- Passes a fingertip's press through the floor of a toy's housing to a small switch inside.
- Datum: inner face of the floor, on the hole's axis; z outward.
- Floor: 0.85 mm thick, with a round hole of 3.7 mm.
- Switch key: 1 mm across, its top at z −1.05 when released. It moves 0.15 mm at 1.6 N and springs back. The switch body, 3 × 2 mm, is at z −1.2.
- Free radius inside the housing: 2.22 mm. A second button is 6.6 mm away.
- It must be easy to find by touch, must not hold the key down at rest, and must not come out.
- It is dropped in from inside before the switch arrives. Indoor use, 1.5 m drops.
- 400,000 a year.

With only 0.15 mm of switch travel, the stack of heights matters most. A flange 0.65 mm thick and a pip 0.3 mm high end at z −0.95, which leaves 0.1 mm free above the key at rest. The full stroke is then 0.25 mm.

The pip is 0.8 mm across, smaller than the key, so it still presses the middle when the finger tips the button. At full stroke the flange stays 0.3 mm off the switch body.

The flange is 4.2 mm across. That keeps the button in the 3.7 mm hole and, while centred, fits the free radius of 2.22 mm. The shank is 3.4 mm, loose enough to run in the hole without sticking. But it can shift 0.15 mm sideways, which takes the flange out to 2.25 mm, where it can rub on its neighbour. The shank must grow to 3.5 mm: the flange then stays within 2.2 mm, and the shank still has 0.1 mm all round to run in. It stands 0.6 mm proud with a rounded edge, so a finger finds it.

ABS, injection moulded, with the parting at the face of the flange: shank and flange both taper away from it.

The part in CadQuery (millimetres):

```python
"""Lift button. Origin: the face of the flange that bears on the shell."""

import cadquery as cq

WALL = 0.85
DRAFT = 1
BUTTON_D = 3.4
BUTTON_PROUD = 0.6
BUTTON_FLANGE_D, BUTTON_FLANGE_T, PIP_D, PIP_H = 4.2, 0.65, 0.8, 0.3  # the pip works the key even if the button cocks


def hanging(z):
    """A workplane that faces down; its y is reversed."""
    return cq.Workplane(cq.Plane(origin=(0, 0, z), xDir=(1, 0, 0), normal=(0, 0, -1)))


button = (
    cq.Workplane("XY")
    .circle(BUTTON_D / 2)
    .extrude(WALL + BUTTON_PROUD, taper=DRAFT)
    .faces(">Z")
    .edges()
    .fillet(BUTTON_PROUD)
)
flange = hanging(0).circle(BUTTON_FLANGE_D / 2).extrude(BUTTON_FLANGE_T, taper=3 * DRAFT)
pip = hanging(-BUTTON_FLANGE_T).circle(PIP_D / 2).extrude(PIP_H, taper=10 * DRAFT)

result = button.union(flange).union(pip)
```
